Design the spindle of an optical encoder that is driven from a motor shaft at up to 2,000 rpm. Positions are from the driven end.

- 0 to 8 mm: a coupling clamps it, with a D-shaped 8 mm bore whose flat is 3.5 mm from the axis. It may push sideways with 12 N.
- 11 to 17 and 25 to 31 mm: two 698 ball bearings, 8 mm bore, with a loose spacer between them. Both inner rings go on from the driven end and must be held there. Their rims are 11.4 mm across.
- 33 to 42 mm: a hub with an 8 mm bore carries the glass disc. It must slide for setting, and its M3 set screw sits at 39.2 mm, on the same side as the coupling's flat.
- The disc must run true to the bearings. The seats must not rust, and can't be painted.
- One per encoder, 2,000 a year.

Strength is no issue: 12 N at 11 mm bends the spindle at its circlip groove, 7.6 mm, with about 3 MPa. Running true and staying clean decide the rest, so I take free-cutting 303 stainless, which needs no coating on its seats.

It is turned from bar, 42 mm long. Bearing seats of 8.005 mm and a hub seat of 7.98 are plunge ground together, so they share one axis. The first gives the inner rings a light press fit; the second lets the hub slide.

A shoulder at 31 mm, 1 mm thick, stops the bearing that goes on first. At 11 mm across it stays within the inner ring's rim. A groove for an 8 mm circlip, just ahead of 11 mm, holds the pair from the other side.

Two flats, 0.5 mm deep, are milled in one set-up and so face the same way: 9 mm long for the coupling, 5.6 for the set screw.

CAD program (FreeCAD, mm):

```python
"""Encoder spindle."""

import math
import FreeCAD as App
import Part
from FreeCAD import Vector

BRACKET_L = 56
END_PLATE_T = 3
HOUSING_L = 63
COVER_L = 65
SEAT_H = 3
FOOT_L = 46
LAMINATION_T, LAMINATIONS = 0.5, 140  # stacked to height, not to count: a few sheets more or fewer take up strip tolerance and coat
CORE_L = LAMINATION_T * LAMINATIONS
CORE_Z = BRACKET_L + END_PLATE_T
CORE_END = CORE_Z + CORE_L
HOUSING_Z = CORE_END + END_PLATE_T
COVER_Z = HOUSING_Z + HOUSING_L
FOOT_Z = COVER_Z + COVER_L + SEAT_H
ENCODER_Z = FOOT_Z + FOOT_L
LEAD_IN = 0.5
SPINDLE_CLIP = (7.6, 0.8, 10.4)
CLIP_PLAY = 0.1
SPINDLE_FLAT = 0.5
BODY_SPIGOT_H = 3
BODY_BOSS_H = 18
BODY_LIP_T = 1
SPINDLE_BEARING, SPINDLE_FROM, SPINDLE_SHOULDER_D, SPINDLE_SHOULDER_L = (8, 19, 6), 296, 11, 1  # 698, clearance C3
DISC_HUB_L = 9
DISC_HUB_SETTING = 1
SET_SCREW_AT = 2.8
COUPLING_HUB_L = 8
SPINDLE_FRONT_Z = ENCODER_Z - BODY_SPIGOT_H + BODY_LIP_T
CODE_Z = ENCODER_Z + BODY_BOSS_H + SPINDLE_SHOULDER_L + DISC_HUB_SETTING


def chamfered(corners):
    """The points (diameter, z) of a turned section, with its chamfers worked out."""
    points = []
    for k, (d, z, *cut) in enumerate(corners):
        for other in (corners[k - 1], corners[(k + 1) % len(corners)]) if cut else ():
            part = cut[0] / math.hypot((other[0] - d) / 2, other[1] - z)
            points.append((d + (other[0] - d) * part, z + (other[1] - z) * part))
        points += [] if cut else [(d, z)]
    return points


def half_section(corners):
    points = [Vector(d / 2, 0, z) for d, z in chamfered(corners)]
    return Part.Face(Part.makePolygon(points + points[:1]))


def clip_groove(shaft_d, clip, start):
    return [(shaft_d, start), (clip[0], start), (clip[0], start + clip[1] + CLIP_PLAY), (shaft_d, start + clip[1] + CLIP_PLAY)]


FLAT_L = COUPLING_HUB_L + 1
SPINDLE_D, DISC_SEAT_D = SPINDLE_BEARING[0] + 0.005, SPINDLE_BEARING[0] - 0.02  # k5 under the bearings
SHOULDER_Z, SPINDLE_TO = ENCODER_Z + BODY_BOSS_H, CODE_Z + DISC_HUB_L
SPINDLE = [(d, z - SPINDLE_FROM, *cut) for d, z, *cut in [
    (0, SPINDLE_FROM), (SPINDLE_D, SPINDLE_FROM, LEAD_IN), *clip_groove(SPINDLE_D, SPINDLE_CLIP, SPINDLE_FRONT_Z - SPINDLE_CLIP[1] - CLIP_PLAY),
    (SPINDLE_D, SHOULDER_Z), (SPINDLE_SHOULDER_D, SHOULDER_Z), (SPINDLE_SHOULDER_D, SHOULDER_Z + SPINDLE_SHOULDER_L), (DISC_SEAT_D, SHOULDER_Z + SPINDLE_SHOULDER_L),
    (DISC_SEAT_D, SPINDLE_TO, LEAD_IN), (0, SPINDLE_TO)]]
SPINDLE_FLATS = [(0, FLAT_L), (SPINDLE_TO - SPINDLE_FROM - 2 * SET_SCREW_AT, SPINDLE_TO - SPINDLE_FROM)]  # from, to: for the coupling and for the hub's screw

spindle = half_section(SPINDLE).revolve(Vector(0, 0, 0), Vector(0, 0, 1), 360)
for start, end in SPINDLE_FLATS:
    corner = Vector(SPINDLE_BEARING[0] / 2 - SPINDLE_FLAT, -SPINDLE_D / 2, start)
    spindle = spindle.cut(Part.makeBox(2 * SPINDLE_FLAT, SPINDLE_D, end - start, corner))

result = spindle
Part.show(result)
```
